One blade of a two-blade toy drone propeller that turns clockwise seen from above.

- Datum: the blade's hinge pin, x towards the tip, mm.
- The pin is 2.6 across and stands 6.5 from the rotor's axis, between two hub plates 2.0 apart. The plates are 7.2 wide, and their round ends reach 3.5 beyond the pin. A central boss comes within 3.6 of it.
- The blade swings out by spinning, and folds by at least 86° either way for packing.
- The tip must stay within 55 of the pin, to clear a guard and the body.
- Each blade lifts up to 0.25 N; about 7,000 rpm in hover, 8,600 at most.
- It will hit grass, walls and fingers.
- Four per craft, 800,000 a year.

Because the blade will strike things, it is moulded in PP, which bends where a stiffer plastic would snap. Moulding also gives the twist at no extra cost.

The root is a flat tab 1.8 thick in the 2.0 gap, with a 2.8 hole on the 2.6 pin. This play lets it swing out freely. The tab's end is rounded to a 3 mm radius about the pin, so it clears the boss by 0.6 when straight.

The tip lies 50.3 from the pin, which makes the propeller 114 across. The chord falls from about 15 mm near the root to 8 at the tip. Pitch falls from 19° to about 11°, since the tip moves faster through the air. Thickness thins from 1.2 to about 0.9 along the blade, which keeps mass away from the tip. The straight edge leads and stands high. A low U-shaped bead borders the tab's outer end.

The model, in CadQuery:

```python
"""CW propeller blade."""

import math
import cadquery as cq

PLAY = 0.2                                  # between mouldings that move
HUB_W = 7.2
PIN_D = 2.6
TAB_W, TAB_T, TAB_L = 6, 1.8, 10.3
BLADE_PLAN = [(HUB_W / 2, -1, 0), (HUB_W / 2, -3.9, 0), (12.5, -9, 12), (50.3, -4, 1.6), (50.3, 3.9, 1.6), (7.2, 6.8, 2.5), (5.5, 2.7, 0)]  # the straight edge leads
BLADE_ROWS = [(2, 8, 1.2), (10, 17, 1.2), (18, 19, 1.15), (27, 17, 1.05), (36, 14, 0.95), (45, 12, 0.9), (54, 10, 0.85)]  # x, pitch angle, thickness
BLADE_CAMBER, BLADE_THINNING = 0.008, 0.004  # both by the square of y, the way across from the lengthwise line through the pin


def whole(half):
    """The anticlockwise outline of which this is the left half."""
    return [*half, *((x, -y, r) for x, y, r in reversed(half))]


def outline(points, z=0.0):
    """A closed wire through anticlockwise corners (u, v, radius), at height z."""
    corners = []
    for before, (u, v, radius), after in zip(points[-1:] + points[:-1], points, points[1:] + points[:1]):
        at = cq.Vector(u, v)
        come, go = (at - cq.Vector(*before[:2])).normalized(), (cq.Vector(*after[:2]) - at).normalized()
        turn = math.atan2(come.cross(go).z, come.dot(go))
        reach = radius * math.tan(abs(turn) / 2)
        middle = at + (go - come).normalized() * (radius / math.cos(turn / 2) - radius)
        corners.append((at - come * reach, middle, at + go * reach))
    here = corners[-1][2]
    wire = cq.Workplane("XY", origin=(0, 0, z)).moveTo(here.x, here.y)
    for start, middle, end in corners:
        if (start - here).Length > 1e-6:
            wire = wire.lineTo(start.x, start.y)
        if (end - start).Length > 1e-6:
            wire = wire.threePointArc((middle.x, middle.y), (end.x, end.y))
        here = end
    return wire.close()


def prism(points, start, end):
    return outline(points, start).extrude(end - start)


def blade_line(pitch, y):
    """The height of the blade's mean line at y across it."""
    return y * math.tan(math.radians(pitch)) - BLADE_CAMBER * y * y


sections = []
for x, pitch, thick in BLADE_ROWS:
    chord = (-9.5, -5, -1, 3, 7.5)
    upper, lower = (
        [cq.Vector(x, y, blade_line(pitch, y) + way * (thick - BLADE_THINNING * y * y) / 2) for y in chord]
        for way in (1, -1)
    )
    sections.append(cq.Wire.assembleEdges([
        cq.Edge.makeSpline(upper),
        cq.Edge.makeLine(upper[-1], lower[-1]),
        cq.Edge.makeSpline(lower[::-1]),
        cq.Edge.makeLine(lower[0], upper[0]),
    ]))
half = TAB_W / 2
tab = whole([(TAB_L, 1.7, 1.9), (6, half, 6), (-half, half, half)])
bead = prism(tab, 0, TAB_T / 2 + 0.45).cut(
    cq.Workplane("XY", origin=(-5, -5, -1)).box(10.7, 10, 4, centered=False)
)

part = (
    cq.Workplane(obj=cq.Solid.makeLoft(sections))
    .intersect(prism(BLADE_PLAN, -8, 8))
    .union(prism(tab, -TAB_T / 2, TAB_T / 2))
    .union(bead)
    .cut(outline(tab, TAB_T / 2).offset2D(-0.85).extrude(3 - TAB_T / 2))
    .cut(cq.Workplane("XY").circle((PIN_D + PLAY) / 2).extrude(5, both=True))
)

result = part.mirror("XZ")
```
